Rear wall of a capillary oven, passing heat between a Peltier-driven block and the air. Datum: the block's centre; (x right, z up), from the front.

- Cover an opening spanning x −118 to 76, z −271 to 92, and its 6 mm rim. Its corners, before rounding: (−74, −259), (42, −271), (76, −271), (76, 53), (38, 92), (−118, 92), (−118, 18), (−66, −71), (−66, −239).
- Rim fixings, M4: (84, −207), (84, 33), (−10, 100), (−74, −127).
- Block behind: 50.8 mm square, M3 at x ±15. M4 clamp screws at x ±35.75, z ±25 pull 1,000 N together.
- Blowers in front, M3: (25, −211), (71, −239), (−96, 32), (−68, 78). Cable bushings, 12 mm: (62, −195), (−82, 18).
- Capillary guides with 10 × 1 mm tabs: (16, −187), rising 37° leftward; (2, −140), upright.
- Holes for longer arrays' guides, 3.2 mm: (−10, 39), (56, 25), (−15, −37), (59, −50), (−9, −104), (47, −142), (59, −149).
- Sensors behind, M3: (−32, −55), (−8, −55), (25, −47). Earth, M4: (6, −63).
- Drain tube, 6 mm: (42, −272.5).
- 20–60 °C, condensation.
- 400 yearly.

One plate has to conduct heat, close the oven and carry everything mounted on its rear wall. Aluminium sheet, 5052-H32, does all three. I cut it by laser, tap it and paint it against condensation, leaving the block's seat bare for good contact, and likewise the earth hole's thread and a 10 mm spot round it on the back.

**Thickness.** At 3.04 mm an M3 thread has six turns, so blowers and sensors need no nuts. The clamp screws bend the plate over the block's edge: 500 N a side at 35.75 − 25.4 = 10.35 mm. If only the 50.8 mm beside the block carried this, stress would be 500 × 10.35 / (50.8 × 3.04² / 6) = 66 MPa, about a third of yield.

**Outline.** It reaches at least 7 mm past the opening, over the whole rim, where sealant beds it. The lower right corner drops further and leaves 5.4 mm of metal below the drain hole.

**Openings.** The guides' slots are 10.2 × 1.6 mm, and the drain hole is 6.2 mm. A tapped M4 hole takes the earth lead. A 3 mm slot would leave 2 mm open beside each guide's 1 mm tab. At 1.6 mm, just over half the sheet's thickness, the laser can still cut it, and the 0.6 mm left over takes paint and a fill of silicone round the tab. The seven 3.2 mm holes for longer arrays' guides would leave the oven open too, and so would the cable bushings, whose 8 mm bores hold only two thin leads each. So silicone plugs each spare hole after painting, until a guide needs it, and fills the bushings round their leads once these are threaded.

The model, in CadQuery:

```python
"""Spreader. Earthed, and bedded on the shell in silicone sealant.

The brief's datum, the block's centre, lies here at PELTIER, x 170 and z 627; y points to the back.
"""

import cadquery as cq

GAUGE = 3.04  # stock thickness
SPREADER_Y = 54
DRAIN = 6
DRAIN_X = 212
DRAIN_Z = 354.5
SPREADER = [(84, 362, 4), (170, 353, 4), (190, 346, 4), (264, 346, 30), (264, 736, 30), (44, 736, 20), (44, 610, 4), (84, 545, 4)]
PELTIER = (170, 627)
FAN_HOLE = 35.75

OVEN_EARTH = (176, 564)
COMBS = [((186, SPREADER_Y, 440), (0.6, 0, 0.8)), ((172, SPREADER_Y, 487), (-1, 0, 0))]
CUTOUT, PROBE = (150, 572), (195, 580)

# hole centres (x, z)
SEATS = {
    "oven earth": [OVEN_EARTH],
    "spreader": [(254, 420), (254, 660), (160, 727), (96, 500)],
    "heat block": [(PELTIER[0] + x, PELTIER[1]) for x in (-15, 15)],
    "sink": [(PELTIER[0] + x, PELTIER[1] + z) for x in (-FAN_HOLE, FAN_HOLE) for z in (-25, 25)],  # they clamp the Peltier module, in thermal paste
    "sensors": [(CUTOUT[0] - 12, CUTOUT[1]), (CUTOUT[0] + 12, CUTOUT[1]), PROBE],
    "blowers": [(195, 416), (241, 388), (74, 659), (102, 705)],
}
BLOWER_LEADS = [(232, 432), (88, 645)]

plate = (
    cq.Workplane("XZ", origin=(0, SPREADER_Y, 0))
    .polyline([(x, z) for x, z, _ in SPREADER])
    .close()
    .extrude(-GAUGE)
)
for x, z, radius in SPREADER:
    corner = cq.selectors.NearestToPointSelector((x, SPREADER_Y + GAUGE / 2, z))
    plate = plate.edges("|Y").edges(corner).fillet(radius)

plate = (
    plate
    .pushPoints(SEATS["spreader"] + SEATS["sink"]).hole(4.5)
    .pushPoints(SEATS["heat block"]).hole(3.4)
    .pushPoints(SEATS["sensors"] + SEATS["blowers"]).hole(3)
    .pushPoints(SEATS["oven earth"]).hole(4)
    .pushPoints(BLOWER_LEADS).hole(12)
    .pushPoints([(DRAIN_X, DRAIN_Z)]).hole(DRAIN + 0.2)
    .pushPoints([(160, 666), (226, 652), (155, 590), (229, 577), (161, 523), (217, 485), (229, 478)]).hole(3.2)  # for longer arrays' combs; plugged with silicone until used
)
for origin, way in COMBS:
    slot = cq.Workplane(cq.Plane(origin, xDir=(0, 1, 0), normal=way)).box(8, 10.2, 1.6)  # the comb's tab is 1 thick; silicone fills the rest
    plate = plate.cut(slot)

result = plate
```
